Inside a micro servo, three bare solder tags lie flat above a circuit board and must never touch it, even when the model vibrates.
- The tags' flat faces and the board's face are parallel, 1.0 mm apart.
- The tags are 0.9 mm wide at 1.2 mm pitch and 2.8 mm long, so they cover 3.3 x 2.8 mm.
- Their wires are soldered on the side away from the board.
- The part goes on by hand, before the board, and must stay put while the board is laid in.
- No load except light pressure from the board; dry to damp air.
- 200,000 a year, at the lowest cost.

All this needs is a soft spacer that insulates. I take self-adhesive foam, 1.0 mm thick to fill the gap, and die-cut it from strip; a moulded cap would need a tool and some way of fixing it.

It is 4.0 x 4.0 mm. That covers the 3.3 x 2.8 mm of tags with 0.35 mm to spare at each side and 1.2 mm in all along their length, enough for placing it by hand. Being square, it can go on any way round. The corners are rounded to 0.6 mm. The adhesive holds it on the tags while the board is laid in, and the board then keeps it there.

The part in FreeCAD (millimetres):

```python
"""Insulating pad."""

import FreeCAD as App
import Part
from FreeCAD import Vector

BOARD_CORNER_R = 0.6
PAD_SIZE = (4.0, 4.0, 1.0)  # fills the gap between the potentiometer's tags and the board

pad = Part.makeBox(*PAD_SIZE, Vector(-PAD_SIZE[0] / 2, -PAD_SIZE[1] / 2, 0))
corners = [e for e in pad.Edges if e.BoundBox.ZLength > PAD_SIZE[2] / 2]
pad = pad.makeFillet(BOARD_CORNER_R, corners)

result = pad
Part.show(result)
```
